- Passes a locknut's clamping force to the bearings of a ball screw. Two in each robot, 800 a year.
- Datum: the bearing's inner-ring face, 0, on a 10 mm shaft.
- Inner ring: bore 10, outside 15.1. The ring beside it stands still.
- The housing narrows to a 21 mm bore from 0.5 to 3.5; past that it is 29 across.
- The locknut is M10 x 1, 16 across flats and 8 long. A socket spanner has to fit over it.
- A coupling starts at 13 and must not touch the nut.
- It turns with the shaft at up to 3,600 rpm; peak thrust is 540 N. Sealed bearings, dry air.

A socket spanner does not fit inside the 21 mm bore, so the nut has to sit past it. That asks for more than 3.5 mm of length. The nut is 8 long and the coupling begins at 13, so the length must stay under 5. I take 4, which leaves 1 mm before the coupling.

The outside is 14.5, a little less than the inner ring's 15.1, so the spacer cannot rub on the still ring or its seal. The bore is 10.1 and slides over the shaft. The ring between them has 85 mm². The nut loads it far more than the thrust does: I reckon with 10 N m on the nut, which at a friction factor of 0.2 on the 10 mm thread clamps with about 5,000 N. With the 540 N of thrust on top, that puts 65 MPa on the ring, under a fifth of the steel's yield of about 375 MPa.

A plain sleeve like this is turned from bar in one go. Free-cutting steel makes short chips, and blackening is enough in dry air.

CAD program (FreeCAD, mm):

```python
"""Bearing spacer."""

import FreeCAD as App
import Part
from FreeCAD import Vector

FIXED_BEARING = (10, 26, 8)  # 7000, angular contact
BEARING_SPACER = (FIXED_BEARING[0] + 0.1, 14.5, 4)


def sleeve(bore, outside, length):
    body = Part.makeCylinder(outside / 2, length)
    return body.cut(Part.makeCylinder(bore / 2, length))


result = sleeve(*BEARING_SPACER)
Part.show(result)
```
